Each outer wing panel of a UAV ends in a rib that closes it and carries a hollow tip cap 50 mm long, printed in PA12 with its pegs; 120 are made a year. The section there is NACA 4415 with a 285 mm chord and 1 mm skins; measured from its leading edge, a 4 mm spar web ends in a 12 mm high tab at 50 mm, with its middle 7.3 mm above the chord line, a 3 mm rear spar ends against the rib with its rear face at 176 mm, and the cap has two 12 mm pegs at 28 and 155 mm, 4 and 10 mm above the chord line. The air load on the cap is about 10 N at 3.8 g.

Ten newtons ask for little strength, so weight decides: at the tip every gram slows the roll. I take 3 mm birch plywood, the thinnest plywood in this wing, and cut it by laser.

The rib stops at 176 mm, level with the rear face of the rear spar, whose end is bonded to it. A window from 64 to 140 mm takes out the middle and leaves a rim for the skins' bond; its corners are rounded to 2.5 mm so that no crack starts there.

The front peg sits in a round hole of 12.15 mm, which places the cap, and the rear one, 127 mm behind it, in a slot. Printed nylon holds only about 0.3%, which is 0.38 mm over 127 mm, and the play of two round holes would take up only 0.15 mm, so some caps wouldn't go on the rib. The slot is 13 mm long along the chord and 12.15 mm high; this takes up over 0.5 mm, still keeps the cap from turning and leaves 8.5 mm of wood to the window. The spar's tab enters a closed slot of 4.25 x 12.25 mm, which sets the rib's height without a jig.

The part in CadQuery (millimetres):

```python
"""Tip rib, drawn flat: the wing's y (aft) is the sketch's x, and its z (up) is the sketch's y.
y counts from the leading edge at the wing's root, so the leading edge at this rib lies at y = 100."""

import math
import cadquery as cq

SEAM = 0.16  # between two shells
BOND, SKIN_BOND = 0.06, 0.14  # round a tab or tube; under a formed skin
PLAY, TUBE_PLAY = 0.25, 0.15  # of a tab in its slot and a tube in its hole
THIN_PLY = 3
PLY = 4
SPAN, TIP_CAP = 3000, 50
ROOT_CHORD = 385
SWEEP = 100
TIP_CHORD = ROOT_CHORD - SWEEP
SKIN, TRAILING = 1, 2  # wall of the skins, thickness of a trailing edge
BOOM_X, BOOM_WIDTH = 372, 40
WING_HINGE = 295
OUTER_ROOT = BOOM_X + BOOM_WIDTH / 2 + SEAM
OUTER_TIP = SPAN / 2 - TIP_CAP
FOIL_THICK, CAMBER = 0.15, 0.04
TOP_END, BOTTOM_END = WING_HINGE - 2, WING_HINGE - 9
SPAR_Y, CAP_WIDTH, CAP_THICK = 150, 10, 2
RIB_RIM, SPAR_TAB = 7, 12
TIP_PEGS = [(128, 4), (255, 10)]
TIP_PEG_D = 12
TIP_SLOT = 13  # the front peg places the cap in a hole, and the rear one keeps it from turning in a slot of this length
HINGE_REACH = 19


def steps(first, last, count):
    return [first + (last - first) * k / count for k in range(count + 1)]


def foil(chord, t, side, inset=0.0):
    """A point of a four-digit NACA section, t squared along its chord, on the top (side 1) or the bottom (-1)."""
    def outside(t):
        u = t * t
        half = 5 * FOIL_THICK * chord * (0.2969 * t - 0.126 * u - 0.3516 * u**2 + 0.2843 * u**3 - 0.1036 * u**4) + TRAILING / 2 * u
        mean = CAMBER * chord * (1 - ((u - 0.4) / (0.4 if u < 0.4 else 0.6)) ** 2)
        return cq.Vector(chord * u, mean + side * half)

    along = (outside(t + 1e-4) - outside(t - 1e-4)).normalized()
    return outside(t) + cq.Vector(along.y, -along.x) * (side * inset)


def panel_point(x, t, side, inset=0.0):
    """A point (y, z) of the panel's skin at x, from the leading edge (t = 0) to the skin's rear edge (t = 1)."""
    end = TOP_END if side > 0 else BOTTOM_END
    root, tip = (foil(chord, t * math.sqrt((end - lead) / chord), side, inset) + cq.Vector(lead, 0)
                 for lead, chord in ((0, ROOT_CHORD), (SWEEP, TIP_CHORD)))
    at = root + (tip - root) * ((x - OUTER_ROOT) / (OUTER_TIP - OUTER_ROOT))
    return at.x, at.y + side * SEAM / 2


def panel_line(x, side, inset=0.0):
    return [panel_point(x, t, side, inset) for t in steps(0, 1, 18)]


def panel_height(x, y, side, inset=0.0):
    """Height of the panel's skin at x and y."""
    t = 0.7
    for _ in range(6):
        here, on = panel_point(x, t, side, inset), panel_point(x, t + 1e-3, side, inset)
        t += (y - here[0]) * 1e-3 / (on[0] - here[0])
    return here[1]


def cap_line(side):
    """Height of the main spar's top or bottom edge at the panel's root and tip."""
    under = CAP_THICK + (BOND if side > 0 else SKIN_BOND)
    return [side * (min(side * panel_height(x, SPAR_Y + dy, side, SKIN) for dy in (-CAP_WIDTH / 2, CAP_WIDTH / 2)) - under)
            for x in (OUTER_ROOT, OUTER_TIP)]


def spar_edge(x, side):
    root, tip = cap_line(side)
    return root + (tip - root) * (x - OUTER_ROOT) / (OUTER_TIP - OUTER_ROOT)


def spar_middle(x):
    return (spar_edge(x, 1) + spar_edge(x, -1)) / 2


def window_edge(x, front, rear, side, r):
    """The window's top or bottom edge, a parabola, between corners of radius r.
    Gives three points of the edge, and each corner's middle and its end on the window's upright side, front and rear."""
    middle, half = (front + rear) / 2, (rear - front) / 2
    z0, z1, z2 = (panel_height(x, y, side, RIB_RIM) for y in (front, middle, rear))
    a, b = (z0 - 2 * z1 + z2) / (2 * half**2), (z2 - z0) / (2 * half)

    def height(y):
        return z1 + b * (y - middle) + a * (y - middle) ** 2

    ends, corners = [], []
    for upright, inward in ((front, 1), (rear, -1)):
        centre_y = y = upright + inward * r
        for _ in range(20):
            angle = math.atan(b + 2 * a * (y - middle))
            y = centre_y - side * r * math.sin(angle)
        centre = cq.Vector(centre_y, height(y) - side * r * math.cos(angle))
        out = cq.Vector(-side * math.sin(angle) - inward, side * math.cos(angle)).normalized()
        bend = centre + out * r
        ends.append(y)
        corners.append(((bend.x, bend.y), (upright, centre.y)))
    points = [(y, height(y)) for y in (ends[0], sum(ends) / 2, ends[1])]
    return points, corners[0], corners[1]


thick = THIN_PLY
x = OUTER_TIP - thick / 2
end = WING_HINGE - HINGE_REACH
front, rear = 164, 240  # of the window
peg_hole = TIP_PEG_D + TUBE_PLAY

outer_face = x + thick / 2
top, bottom = (panel_line(outer_face, side, SKIN + SKIN_BOND) for side in (1, -1))
even = list(range(len(top)))
base = cq.Workplane("XY", origin=(0, 0, -thick / 2))

rib = (
    base.moveTo(*bottom[0])
    .spline(bottom[1:], parameters=even, includeCurrent=True)
    .lineTo(*top[-1])
    .spline(top[-2::-1], parameters=even, includeCurrent=True)
    .close()
    .extrude(thick)
    .intersect(cq.Workplane("XY").box(400, 100, 2 * thick).translate((end - 200, 0, 0)))
)

upper, upper_front, upper_rear = window_edge(outer_face, front, rear, 1, 2.5)
lower, lower_front, lower_rear = window_edge(outer_face, front, rear, -1, 2.5)
window = (
    base.moveTo(*lower_front[1])
    .threePointArc(lower_front[0], lower[0])
    .spline(lower[1:], parameters=[0, 1, 2], includeCurrent=True)
    .threePointArc(lower_rear[0], lower_rear[1])
    .lineTo(*upper_rear[1])
    .threePointArc(upper_rear[0], upper[2])
    .spline(upper[1::-1], parameters=[0, 1, 2], includeCurrent=True)
    .threePointArc(upper_front[0], upper_front[1])
    .close()
    .extrude(thick)
)

front_peg = base.moveTo(*TIP_PEGS[0]).circle(peg_hole / 2).extrude(thick)
rear_peg = base.moveTo(*TIP_PEGS[1]).slot2D(TIP_SLOT, peg_hole).extrude(thick)  # along the chord, for the printed pegs' pitch
spar_slot = base.moveTo(SPAR_Y, spar_middle(x)).rect(PLY + PLAY, SPAR_TAB + PLAY).extrude(thick)

result = rib.cut(window).cut(front_peg).cut(rear_peg).cut(spar_slot)
```
